A pushrod turns a drone's aileron by ±20° through this lever. With the hinge axis as datum, the rod's pin must sit 17 mm from it, square to the aileron's chord. The rod ends in a steel clevis with a 1.7 mm gap and a 1.97 mm pin, and pushes or pulls with up to 44 N. The aileron has a slot 1.7 mm wide through both skins, from 7.8 to 20.2 mm aft of the axis, with a solid block inside to glue to; the outer skin faces lie 4.9 mm from the chord plane at the front of the slot and 3.8 mm at its rear. Play at the pin shows up directly as flutter risk, so keep it small. It works in rain, from -20 to 40 °C, and 120 are needed each year.

Play comes first. A laser would char phenolic laminate and drive phenol and formaldehyde out of it, so I mill the outline with a 1 mm cutter, file the two inner corners beside the tab sharp so that the shoulders seat, and then drill and ream the eye to 2.00 mm in a jig. With a 1.97 mm pin that leaves 0.03 mm, or 0.1° at 17 mm.

The sheet is 1.5 mm phenolic laminate, which fits the clevis with 0.2 mm to spare and doesn't mind rain. The tab is 12 mm long, which leaves 0.2 mm for glue at each end of the slot, and reaches through to the far skin. The eye lies 14 mm ahead of the tab's middle and 12.6 mm above the skin there, so with the aileron at 20° the rod's lever grows to 12.6 cos 20° + 14 sin 20°, about 17 mm. Where the tab enters, 44 N then bends it with 750 N mm; its section modulus is 36 mm³, so 21 MPa, well under the 100 MPa or so that the laminate bears.

Shoulders of 3 mm ahead of and behind the tab rest on the skin and set the eye's height. From there the plate narrows to an eye of 2.7 mm radius, which leaves 1.7 mm round the pin.

The model, in OpenSCAD:

```openscad
// Aileron horn.

$fn = 96;

BOND = 0.1;  // glue line; half of it lies under the shoulders
FLAP_SKIN = 0.5;
HORN_T = 1.5;
HORN_TAB = [3, 15];
PIN_HOLE = 2;

// Aileron
chord = 55;
tube = 10;
arm = 17;

// Inside radius of the skin round the nose tube and its flanks' angle
r = tube / 2 + BOND / 2;
angle = asin(r / norm([chord, BOND])) - atan2(BOND, chord);

y0 = tube / 2 + HORN_TAB[0];
y1 = tube / 2 + HORN_TAB[1];
eye = 2.6;
grow = FLAP_SKIN + BOND / 2;

// Point on the outside of the flap's flank at y
function on(y, side = 1) = [y, side * (r + grow - y * sin(angle)) / cos(angle)];

module plate() {
    rotate([90, 0, 90])
        linear_extrude(height = HORN_T, center = true)
            difference() {
                union() {
                    polygon([
                        on(y0, -1),
                        on(y1, -1),
                        on(y1),
                        on(y1 + 3),
                        [y1 + 3, on(y1)[1] + 1],
                        [eye * 0.5, arm + eye * 0.866],
                        [-eye * 0.707, arm - eye * 0.707],
                        on(y0 - 3),
                        on(y0)
                    ]);
                    translate([0, arm]) circle(r = eye + 0.1);
                }
                translate([0, arm]) circle(d = PIN_HOLE);
            }
}

plate();
```
